At the tail of a drone, one part holds the satellite receiver and the radio receiver's antenna. It sticks out behind the frame, where it gets knocked in handling.

Datum: the deck's surface, midway between the two rear standoffs. These are 6 mm round and stand 11 mm to each side; only their lower 12.5 mm is free, as another mount takes the rest. The part must hold on them without screws of its own.

The satellite receiver is 20 x 20 x 4.6 mm and weighs 6 g. Its upper face looks at the sky, sloping 28 degrees down to the rear, with its middle 33 mm behind the datum, 3 mm to the drone's right (+y) and 14 mm up. The antenna's body is 4 mm round and 38 mm long, lying crosswise 9.5 mm behind and 2.6 mm up; a thin limb leaves each end. Both have leads running forward. Both should go in by hand. Build rate: 10,000 a year.

Parts that push in by hand and survive knocks call for something that gives, so this is moulded in TPU.

Two sleeves, 9 mm outside, slip over the standoffs. Their bores taper from 6.3 to 6.0 mm over 12.5 mm, so they start easily and end as a push fit.

The receiver enters its case from the side. The pocket narrows to 0.5 mm less than the receiver and grips it without screws. A slot takes its lead, and a 17 x 13 mm window opens above it. Two gussets of 2.5 mm carry the case, and the space between them is open below for the mould's core.

The antenna snaps up into a channel under the bracket. Barbs near its ends narrow the mouth to 3.4 mm for the 4 mm body, and a lip at each end stops it from sliding out. The barbs flex off the core, so only the receiver's pocket needs a slide.

CAD program (CadQuery, mm):

```python
"""Tail bracket."""

import math
import cadquery as cq

ARM_Z, ARM_T = 118, 7
PLATE_T = 3
BAY = 25
ARM_TOP = ARM_Z + ARM_T
DECK_TOP = ARM_TOP + PLATE_T
LEAD_IN = 0.4
DRAFT, CORE_DRAFT, SHUT_OFF = 0.6, 1, 3  # of the mouldings: on walls; in pockets; where steel shuts on steel
STANDOFFS = ((85, 11), (35, 19), (-35, 19), (-83, 14.5))
STANDOFF_D = 6
SLEEVE_D, SLEEVE_PLAY = 9, 0.3
GPS_AT, GPS_SLOPE, GPS_CASE, GPS_SIZE, GPS_WALL = (119, 143), 28, (27, 28, 7.5), (20, 20, 4.6), 1.3
GPS_WINDOW, GPS_SHIFT, GPS_LEAD = (17, 13), 3, (-5, 3.8)
GPS_GRIP, GPS_SLOT = 0.5, 4.4
GUSSET_T, GUSSET_HEEL = 2.5, 9.5
DIPOLE_X = 94.5
DIPOLE_Z = 130.6
DIPOLE_D = 4
CLIP_W, CLIP_L, CLIP_MOUTH, CLIP_BARB = 7, 42, 3.4, 4
DIPOLE_L, CLIP_GRIP, CLIP_PLAY = 38, 0.1, 0.1  # the barbs grip the antenna's body, and a lip stands at each of its ends


def lean(depth, angle=DRAFT):
    """How far a drafted face leans over that depth."""
    return abs(depth) * math.tan(math.radians(angle))


TAIL = cq.Location((STANDOFFS[0][0], 0, DECK_TOP))
GPS_PLACE = cq.Location((GPS_AT[0], 0, GPS_AT[1]), (0, 1, 0), GPS_SLOPE)  # the middle of the case's top


def side_view(place, x, z):
    """Where a corner of a tilted feature lies, as x and z from the mounts' origin."""
    spot = (TAIL.inverse * place * cq.Location((x, 0, z))).toTuple()[0]
    return spot[0], spot[2]


def case_corners():
    """Of the satellite receiver's case: rear below, rear above, front above, front below."""
    length, _, thick = GPS_CASE
    return [side_view(GPS_PLACE, x * length / 2, z) for x, z in ((1, -thick), (1, 0), (-1, 0), (-1, -thick))]


def tapered(corners, width, base, angle):
    """A side profile, that wide at the base height, whose flanks lean in above it."""
    flanks = [
        (side * (width / 2 - rise * math.tan(math.radians(angle))), base + rise)
        for side, rise in ((-1, -BAY), (1, -BAY), (1, BAY), (-1, BAY))
    ]
    return (
        cq.Workplane("XZ").polyline(corners).close().extrude(width, both=True)
        .intersect(cq.Workplane("YZ").polyline(flanks).close().extrude(4 * BAY, both=True))
    )


def sleeve_bores(base):
    """Each tapers up to a push fit on its standoff."""
    wide, tight = (STANDOFF_D + SLEEVE_PLAY) / 2, STANDOFF_D / 2
    bore = cq.Workplane(obj=cq.Solid.makeCone(wide, tight, BAY / 2)).union(
        cq.Workplane(obj=cq.Solid.makeCone(wide + LEAD_IN, tight, LEAD_IN + SLEEVE_PLAY / 2))
    )
    return bore.translate((0, STANDOFFS[0][1], base)).union(bore.translate((0, -STANDOFFS[0][1], base)))


def case_underside():
    """The room between the gussets, under the case."""
    rear, _, _, front = case_corners()
    return tapered(
        [(front[0] - lean(front[1], SHUT_OFF), 0), (rear[0] + lean(rear[1], SHUT_OFF), 0), rear, front],
        GPS_CASE[1] - 2 * GUSSET_T, 0, CORE_DRAFT,
    )


def case_hollow():
    """It cores the case's closed end out from below"""
    rear, front = [side_view(GPS_PLACE, side * GPS_SIZE[0] / 2, -GPS_WALL - LEAD_IN) for side in (1, -1)]
    near, far = GPS_CASE[1] / 2 - GUSSET_T - 2 * LEAD_IN, GPS_SIZE[1] / 2 - GPS_SHIFT + GPS_WALL
    heel = case_corners()[0][0] - GPS_WALL
    rear = (heel, rear[1] + (rear[0] - heel) * math.tan(math.radians(GPS_SLOPE)))
    return tapered(
        [(front[0] - lean(front[1], CORE_DRAFT), 0), (heel + lean(rear[1], CORE_DRAFT), 0), rear, front],
        near - far + LEAD_IN, 0, CORE_DRAFT,
    ).translate((0, -(near + far) / 2, 0))


def case_pocket():
    """The receiver is pushed in from the side until the pocket's taper grips it; its lead goes through first, and lies in the slot."""
    length, width, thick = GPS_SIZE
    mouth = cq.Plane(
        TAIL.inverse * GPS_PLACE * cq.Location((0, GPS_CASE[1] / 2, -GPS_WALL - thick / 2), (1, 0, 0), 90)
    )
    depth = GPS_CASE[1] / 2 + width / 2 - GPS_SHIFT
    slot_h = thick / 2 + 2 * GPS_WALL
    pocket = (
        cq.Workplane(mouth)
        .rect(*[size + 2 * lean(depth) - GPS_GRIP for size in (length, thick)])
        .extrude(depth, taper=DRAFT)
    )
    slot = (
        cq.Workplane(mouth)
        .moveTo(GPS_LEAD[0], -slot_h / 2)
        .rect(GPS_SLOT, slot_h)
        .extrude(GPS_CASE[1] / 2 - GPS_LEAD[1] + 3.5, taper=SHUT_OFF)
    )
    return pocket.union(slot)


def clip_channel():
    """For the receiver antenna, open below: clear between the barbs, with a notch for each limb in the lips beyond them and one for its lead."""
    x, z = side_view(cq.Location((DIPOLE_X, 0, DIPOLE_Z)), 0, 0)
    half = DIPOLE_L / 2 + CLIP_PLAY
    channel = (
        cq.Workplane("XZ", origin=(x, 0, 0))
        .moveTo(0, z)
        .circle((DIPOLE_D - CLIP_GRIP) / 2)
        .extrude(half, both=True)
    )
    throat = (
        cq.Workplane("XZ", origin=(x, 0, 0))
        .polyline([
            (-DIPOLE_D / 2, 0), (DIPOLE_D / 2, 0), (CLIP_MOUTH / 2, 1),
            (CLIP_MOUTH / 2, z), (-CLIP_MOUTH / 2, z), (-CLIP_MOUTH / 2, 1),
        ])
        .close()
        .extrude(half, both=True)
    )
    middle = (
        cq.Workplane(origin=(x, 0, 0))
        .rect(DIPOLE_D + 2 * lean(z + DIPOLE_D / 2, SHUT_OFF), DIPOLE_L - 2 * CLIP_BARB)
        .extrude(z + DIPOLE_D / 2, taper=SHUT_OFF)
    )
    channel = channel.union(throat).union(middle)
    for place, size in (
        ((x, 0), (DIPOLE_D / 2 + LEAD_IN, CLIP_L + LEAD_IN)),
        ((x - CLIP_W / 2, -GPS_LEAD[1]), (CLIP_W, 3)),
    ):
        channel = channel.union(
            cq.Workplane().moveTo(*place).rect(*size).extrude(z + 1.2, taper=SHUT_OFF)
        )
    return channel


spread, width, corners = STANDOFFS[0][1], GPS_CASE[1], case_corners()
x, z = side_view(cq.Location((DIPOLE_X, 0, DIPOLE_Z)), 0, 0)
(brow_x, brow_z), (middle_x, middle_z) = corners[-1], side_view(GPS_PLACE, 0, 0)

bracket = (
    tapered(
        [(2, 0), (corners[0][0] - GUSSET_HEEL, 0), *corners, (SLEEVE_D / 2 + 1, BAY / 2), (2, BAY / 2)],
        width, 0, CORE_DRAFT,
    )
    .cut(case_underside())
    .cut(tapered(
        [(0, 0), (brow_x - lean(brow_z, SHUT_OFF), 0), (brow_x, brow_z), (0, brow_z)],
        width - 2 * GUSSET_T - 1.4, 0, -CORE_DRAFT,
    ))
)
sleeves = (
    cq.Workplane()
    .pushPoints([(0, spread), (0, -spread)])
    .circle(SLEEVE_D / 2)
    .extrude(BAY / 2, taper=DRAFT)
)
clip = (
    cq.Workplane(origin=(x, 0, 0))
    .rect(CLIP_W + LEAD_IN, CLIP_L)
    .extrude(z + CLIP_W / 2, taper=SHUT_OFF)
)
bracket = bracket.union(sleeves).union(clip)

# the window narrows downwards, and ends in the pocket
window = (
    cq.Workplane(cq.Plane((middle_x, GPS_SHIFT, middle_z + GPS_WINDOW[0] / 2), (1, 0, 0), (0, 0, -1)))
    .placeSketch(
        cq.Sketch()
        .rect(GPS_WINDOW[0] * math.cos(math.radians(GPS_SLOPE)) + LEAD_IN, GPS_WINDOW[1] + LEAD_IN)
        .vertices()
        .fillet(1.8)
    )
    .extrude(GPS_WINDOW[0], taper=CORE_DRAFT)
)
above = (
    cq.Workplane(cq.Plane(TAIL.inverse * GPS_PLACE))
    .workplane(offset=-GPS_WALL - 1)
    .rect(4 * BAY, 4 * BAY)
    .extrude(BAY)
)
bracket = bracket.cut(window.intersect(above))

for room in (case_hollow(), case_pocket(), clip_channel(), sleeve_bores(0)):
    bracket = bracket.cut(room)

result = bracket
```
